The sheets of a servo motor's rotor are pushed along the shaft against a collar. This part holds the pile shut from the other side, for the motor's life.

Datum: the pile's rear face, distances rearward.
- Shaft: 42.00 mm diameter for 16 mm, then a step down to 35 mm, where the brake's hub begins. An open keyway 8 mm wide runs through the seat.
- Balancing holes in the pile's end start 30 mm from the axis and must stay open.
- No torque passes through the part, and no outside axial load acts on it. It must not creep at 3000 rpm or when warm.
- The shaft has no thread or groove here.
- Yearly need: 6,000.

With no thread or groove on the shaft, the ring has to hold by grip alone. It is bored to 41.94 mm, 0.06 under the shaft, and goes on hot, about 230 K warmer than the shaft.

The outside is 58 mm, which keeps clear of the balancing holes at 60 mm. With that wall the grip is 210,000 × 0.06/42 × (1 − (42/58)²)/2 = 71 MPa. Over 9 mm of full bore, less the keyway, and at a friction of 0.12, it resists about 9.5 kN. The hoop stress at the bore is some 230 MPa, which C45 bears.

A length of 10 mm leaves 6 mm before the brake's hub. The ring is turned and bored from tube, which wastes less than bar. All edges have 0.5 mm chamfers, so either end can lead.

The model, in CadQuery:

```python
"""Shrink ring."""

import cadquery as cq

LEAD_IN = 0.5
RING_D, RING_L, RING_BORE_D = 58, 10, 41.94

r, bore, c = RING_D / 2, RING_BORE_D / 2, LEAD_IN
shrink_ring = (
    cq.Workplane("XY")
    .circle(r)
    .circle(bore)
    .extrude(RING_L)
    .faces("<Z or >Z")
    .edges()
    .chamfer(c)
)

result = shrink_ring
```
